- We need 400 a year of the rim behind a laboratory oven's front sheet, to which the front edge of the removable cabinet top is screwed.
- It is fixed for good to the rear of the front sheet, 1.5 mm behind the cabinet's front face. All depths below are from that face, heights from the bench.
- The top is a U that comes down over it: 448 mm wide inside, underside at 531 mm, inner corner radius 1 mm, lower edges at 240 mm. The top is painted and must slide on by hand.
- The top has 5.5 mm holes for 4.2 mm sheet screws on each side, 12.5 mm back, at 270 and 500 mm height.
- Insulation and side strips begin 20 mm back. Tapped bars behind the front reach 217.5 mm from the centreline.
- It carries about 4 kg of cover, indoors and dry.

The top needs something to screw to at each side just behind the front, and a rim under its roof. A narrow U of 1 mm DC01 does this. It is laser cut, folded twice, welded to the front sheet and coated with it.

- It is 447.4 mm wide, so 0.3 mm stays free on each side inside the 448 mm top. The same gap is left under the roof. Without it the paint would bind.
- The outer bend radius is 2 mm against 1 mm inside the top, so the corners do not touch first.
- A depth of 18 mm ends it at 19.5 mm, just short of the insulation and side strips at 20 mm.
- Four 3.2 mm pilot holes lie 11 mm from the welded edge and 7 mm from the free one. The sheet screws cut their own thread, so no nuts are needed behind the lip.

CAD program (FreeCAD, mm):

```python
"""Front lip, drawn upside down: z runs down from its top face, 530.7 mm above the bench, and y back from the cabinet's front face."""

import FreeCAD as App
import Part
from FreeCAD import Vector

WIDTH, HEIGHT, FOOT = 450, 517, 15
DEPTH = 540
SKIN, PANEL, LIP = 1, 1.5, 18  # gauges of lip and front sheet, and the lip's depth
INSIDE = WIDTH - 2 * SKIN
FIT = 0.3  # round each panel that goes into the coated cabinet
INNER_W = INSIDE - 2 * FIT
SPLIT_Z = 240  # above this the cabinet lifts off, for heaters, phial and cut-out
TOP_H = FOOT + HEIGHT - SPLIT_Z
SEAM, PILOT = 11, 3.2  # sheet screws: distance from the edge, pilot hole
BACK_SCREWS = [(DEPTH - SEAM, z) for z in (50, 210, 270, 500)]
LIP_SCREWS = [(PANEL + SEAM, z) for y, z in BACK_SCREWS[2:]]


def block(w, h, depth, z, r):
    """Block from z up to h, its two lower edges along y rounded."""
    b = Part.makeBox(w, depth, h - z, Vector(-w / 2, 0, z))
    edges = [e for e in b.Edges
             if abs(e.CenterOfMass.z - z) < 1e-6 and abs(abs(e.CenterOfMass.x) - w / 2) < 1e-6]
    return b.makeFillet(r, edges)


def channel(w, h, t, depth, r=None):
    """Sheet with two legs bent up at the inner radius r, one thickness if not given."""
    r = r or t
    return block(w, h, depth, 0, r + t).cut(block(w - 2 * t, h, depth, t, r))


lip = channel(INNER_W, TOP_H - 2 * FIT, SKIN, LIP).translated(Vector(0, PANEL, 0))
holes = [
    Part.makeCylinder(PILOT / 2, WIDTH, Vector(-WIDTH / 2, y, FOOT + HEIGHT - SKIN - FIT - z), Vector(1, 0, 0))
    for y, z in LIP_SCREWS
]

result = lip.cut(holes)
Part.show(result)
```
